Wire is wound straight round the stator teeth of a servo motor and must turn over each tooth's end without touching steel. Design the piece for that spot. A motor has 24, one on each end of twelve teeth, so we need 28,800 a year, all alike.

Datum: stack face (height 0), and the distance from the shaft axis along the tooth.
- Tooth: 18 mm wide from 61.5 to 90 mm; its tip reaches in to 57 mm.
- Slot liner: 0.35 mm thick, against the tooth's sides and the slot's floor at 90 mm. It stands 2.5 mm out of the stack and keeps the wire off the steel there.
- Stack holes: two of 3.2 mm at 97 mm, 12 mm to either side.
- Coil: 80 turns of 1.5 mm wire, building up 5 mm at the inner end and 10 mm at the outer.
- A circuit board lies at height 22 mm. Its 2.9 mm tapping screws, up to 7.5 mm deep, stand at 95.5 mm.
- The stack is 208 mm across, but the wound stator's end with the board must pass a 204 mm bore.

Copper may reach 150 °C.

PPS with 40% glass stays stiff at 150 °C and under wire tension, and 28,800 a year pay for an injection mould. The mould parts at the face that lies on the stack.

A saddle 7 mm high with 4 mm edges lets the wire bend gently over the tooth. It is cored from below to walls of about 2 mm. The inner wall is 14 mm high and the outer one 22 mm, so both stand above the coil, which reaches 12 and 17 mm. The outer wall also carries the board.

Behind it a post takes the board's screw in a tapered 2.5 mm hole, 9 mm deep. A short rib ties it to the wall. Two 3 mm pegs, 4 mm long, locate the piece on the stack until the coil clamps it. The foot's corners end at a radius of 101.3 mm, inside the 204 mm bore.

CAD program (CadQuery, mm):

```python
"""Tooth insulator."""

import math
import cadquery as cq

TOOTH_W = 18
YOKE_X = 90
NECK_X = 61.5
PEG_X, PEG_Y, PEG_D, PEG_L = 97, 12, 3, 4
SADDLE_H, SADDLE_R, WALL, OUTER_WALL_H, OUTER_WALL_W, INNER_WALL_H = 7, 4, 2, 22, 38, 14
POST_X, POST_D, POST_HOLE, POST_DEPTH, FOOT_L, ROOT_R = 95.5, 6.4, 2.5, 9, 9, 0.4


def rounded_block(x, length, width, radius, height, taper):
    outline = cq.Sketch().rect(length, width).vertices().fillet(radius)
    return cq.Workplane("XY", origin=(x, 0, 0)).placeSketch(outline).extrude(height, taper=taper)


def insulator_body():
    """On the end of the tooth that lies on +x: a saddle between two walls, a foot and a post for the board."""
    top_w = TOOTH_W - 2 * SADDLE_H / math.tan(math.radians(89))
    body = (
        cq.Workplane("YZ", origin=(NECK_X - 1, 0, 0))
        .polyline([(-TOOTH_W / 2, 0), (TOOTH_W / 2, 0), (top_w / 2, SADDLE_H), (-top_w / 2, SADDLE_H)])
        .close()
        .extrude(YOKE_X - NECK_X + 2)
        .edges("|X and >Z")
        .fillet(SADDLE_R)
    )
    for x, width, height in ((NECK_X - WALL / 2, TOOTH_W - 2, INNER_WALL_H), (YOKE_X + WALL / 2, OUTER_WALL_W, OUTER_WALL_H)):
        body = body.union(rounded_block(x, WALL, width, 0.8, height, 0.7))
    # root of the outer wall, around the saddle
    body = body.edges(
        cq.selectors.BoxSelector(
            (YOKE_X - 0.1, -TOOTH_W / 2 - 0.5, 0.5), (YOKE_X + 0.2, TOOTH_W / 2 + 0.5, SADDLE_H + 0.5)
        )
    ).fillet(ROOT_R)

    foot = rounded_block(YOKE_X + 1 + FOOT_L / 2, FOOT_L, OUTER_WALL_W - 4, 0.8, WALL, 1)
    post = cq.Workplane("XY", origin=(POST_X, 0, 0)).circle(POST_D / 2 + 0.2).extrude(OUTER_WALL_H, taper=0.7)
    rib = cq.Workplane("XY", origin=(YOKE_X + 3, 0, 0)).rect(4, 4.5).extrude(OUTER_WALL_H - 0.5, taper=0.7)
    body = body.union(foot).union(post).union(rib)
    # upright corners where the rib meets the wall and the post
    return body.edges(
        cq.selectors.BoxSelector(
            (YOKE_X + 1.5, -2.5, OUTER_WALL_H / 2 - 1), (YOKE_X + 3.5, 2.5, OUTER_WALL_H / 2 + 2.5)
        )
    ).fillet(ROOT_R)


def post_hole():
    return cq.Solid.makeCone(
        POST_HOLE / 2 - 0.1, POST_HOLE / 2, POST_DEPTH, pnt=cq.Vector(POST_X, 0, OUTER_WALL_H - POST_DEPTH)
    )


# the saddle is cored from below
core = (
    rounded_block((NECK_X + YOKE_X) / 2, YOKE_X - NECK_X, TOOTH_W - 2 * WALL, 2.5, SADDLE_H - WALL, 1.5)
    .faces(">Z")
    .edges()
    .fillet(2)
)

insulator = (
    insulator_body()
    .cut(core)
    .cut(cq.Workplane(obj=post_hole()))
    .cut(cq.Workplane(obj=cq.Solid.makeCone(2, 1.7, OUTER_WALL_H - POST_DEPTH - WALL, pnt=cq.Vector(POST_X, 0, 0))))
)
for y in (PEG_Y, -PEG_Y):
    peg = cq.Solid.makeCone(
        PEG_D / 2, PEG_D / 2 - 0.1, PEG_L, pnt=cq.Vector(PEG_X, y, 0), dir=cq.Vector(0, 0, -1)
    )
    insulator = insulator.union(cq.Workplane(obj=peg))

result = insulator
```
